Four grippers have to sit round a robot's tool axis, so that turning the tool brings each in turn to a lathe. Design the piece that holds them.

- Robot side: a round adapter, 72 mm across, with a 26 mm pilot 4 mm high, four M6 screws on a 40 mm circle and a 6 mm locating pin 20 mm from the axis, midway between two screws and standing 6 mm proud. The screws go in from the gripper side.
- Gripper side: four grippers at 90°, each 118 mm from the axis. Each has a 20 mm pilot, 2.5 mm high, and three M5 threads on a 44 mm circle, one of them toward the tool axis, reached from the robot side.
- A switch box in the middle of the gripper side needs two M4 threads, 50 mm apart.
- Each station carries 2.6 kg with its work, at up to 2.5 g.
- The robot's payload is limited, so every gram counts.
- Coolant. 200 a year.

Weight and true positions decide this one. I mill a cross from 20 mm 6061-T6 plate, with arms 66 mm wide that end round under the grippers.

The 20 mm lets screws sink in from both sides: the M6 heads lie in 11 mm deep counterbores, and the M5 heads in 6 mm ones. A 26 mm bore centres the plate, and a reamed 6 mm hole sets its angle. Shallow 20 mm bores place the grippers.

Between centre and gripper, each arm has a pocket 46 by 52 mm and 15 mm deep, open toward the robot. It leaves a 5 mm floor and 7 mm side walls, and the four save about 0.38 kg. At a pocket's inner end the load gives 2.6 × 9.81 × 2.5 × 0.078 = 5 N m, about 4 MPa. The inner corners between the arms are rounded to 24 mm.

The part in CadQuery (millimetres):

```python
"""Cross plate."""

import math
import cadquery as cq

LEAD_IN = 0.5


def polar(radius, angle):
    return radius * math.cos(math.radians(angle)), radius * math.sin(math.radians(angle))


def ring(circle, count, start=0):
    return [polar(circle / 2, start + 360 * k / count) for k in range(count)]


def spun(*points):
    """A half section of (radius, z) points, revolved about Z."""
    return cq.Workplane("XZ").polyline(points).close().revolve(360, (0, 0, 0), (0, 1, 0))


def drill_tip(d):
    """The height of a 140 degree drill point."""
    return d / 2 / math.tan(math.radians(70))


TOOL_SPOTS = ring(40, 4, 45)
TOOL_DOWEL = (20, 0)
CROSS_THICK = 20
CROSS_ARM = 66
CROSS_BLEND = 24
STATIONS = 118
GRIPPER_PILOT = 20
STATION_PLACES = ring(2 * STATIONS, 4)
GRIPPER_SPOTS = [
    (x + u, y + v)
    for k, (x, y) in enumerate(STATION_PLACES)
    for u, v in ring(44, 3, 60 + 90 * k)
]
SWITCH_BOX_SPOTS = ring(50, 2, 90)

TOP = cq.Workplane("XY", origin=(0, 0, CROSS_THICK))
UNDERSIDE = cq.Workplane(cq.Plane((0, 0, 0), (1, 0, 0), (0, 0, -1)))

# The cross, with its inner corners blended
arm = cq.Workplane("XY").slot2D(2 * STATIONS + CROSS_ARM, CROSS_ARM).extrude(CROSS_THICK)
plate = (
    arm.union(arm.rotate((0, 0, 0), (0, 0, 1), 90))
    .edges("|Z")
    .edges(cq.selectors.BoxSelector(
        (-CROSS_ARM / 2 - 1, -CROSS_ARM / 2 - 1, -1),
        (CROSS_ARM / 2 + 1, CROSS_ARM / 2 + 1, CROSS_THICK + 1),
    ))
    .fillet(CROSS_BLEND)
)

# Centre bore in the underside
plate = plate.cut(spun((0, 0), (13 + LEAD_IN, 0), (13, LEAD_IN), (13, 5), (0, 5)))

# Hand screws M6 from above, gripper screws M5 from below
plate = plate.copyWorkplane(TOP).pushPoints(TOOL_SPOTS).cboreHole(6.6, 11, CROSS_THICK - 9)
plate = plate.copyWorkplane(UNDERSIDE).pushPoints(GRIPPER_SPOTS).cboreHole(5.5, 10, 6)

# Reamed dowel hole; the drill goes 1 past the reamer
dowel = spun((0, 0), (3, 0), (3, 8), (2.9, 8), (2.9, 9), (0, 9 + drill_tip(5.8)))
plate = plate.cut(dowel.translate((*TOOL_DOWEL, 0)))

# Gripper pilots
pilot = spun(
    (0, 0),
    (GRIPPER_PILOT / 2 + LEAD_IN, 0),
    (GRIPPER_PILOT / 2, -LEAD_IN),
    (GRIPPER_PILOT / 2, -3),
    (0, -3),
)
for x, y in STATION_PLACES:
    plate = plate.cut(pilot.translate((x, y, CROSS_THICK)))

# Switch box threads M4
thread = spun((0, 0), (2, 0), (2, -9), (1.65, -9), (1.65, -10.75), (0, -10.75 - drill_tip(3.3)))
for x, y in SWITCH_BOX_SPOTS:
    plate = plate.cut(thread.translate((x, y, CROSS_THICK)))

# Pockets in the underside: they lighten the arms
pocket = (
    cq.Workplane("XY")
    .center(63, 0)
    .rect(46, CROSS_ARM - 14)
    .extrude(CROSS_THICK - 5)
    .edges("|Z")
    .fillet(8)
)
for k in range(4):
    plate = plate.cut(pocket.rotate((0, 0, 0), (0, 0, 1), 90 * k))

result = plate
```
